Five hinge pins hold the lifting arm of a manipulator together, and each is retained at both ends by an M12 cap screw in the pin. I need the piece that goes under the screw's head: ten per machine, 600 a year.

Four pins are 20 mm in diameter and end 0.2 mm below the outer face of the cheek plate at each side. Here the screw must pull the cheek inward, with about 28 kN. The fifth pin is 25 mm in diameter and ends flush; there the piece only keeps the pin from wandering. The screw's head is 18 mm across. One piece should serve all ten places. It is visible, indoors, and gets oily.

The screw head is smaller than the pin hole, so this washer has to bridge the hole and press on the cheek around it. A thin standard washer would dish.

I make it 4 mm thick. Under 28 kN the shear around a circle of about 19 mm is 28,000 / (π × 19 × 4) = 117 MPa, which the steel bears.

An outside diameter of 31.75 mm reaches 5.9 mm past the edge of the 20 mm hole and 3.4 mm past that of the 25 mm hole, so one washer fits every place. The 13.5 mm bore clears the M12 screw.

At 600 a year it pays to turn and part it off from free-cutting 11SMnPb30 bar. The back is then faced, because it bears on the cheek. Blackening suits an oily indoor place.

CAD program (CadQuery, mm):

```python
"""Pin washer."""

import cadquery as cq

CLEAR = {4: 4.5, 5: 5.5, 6: 6.6, 8: 9, 10: 11, 12: 13.5, 16: 17.5}

outside, bore, length = 31.75, CLEAR[12], 4
lead = 0.4

result = (
    cq.Workplane("XY")
    .circle(outside / 2)
    .circle(bore / 2)
    .extrude(length)
    .faces("|Z")
    .edges()
    .chamfer(lead)
)
```
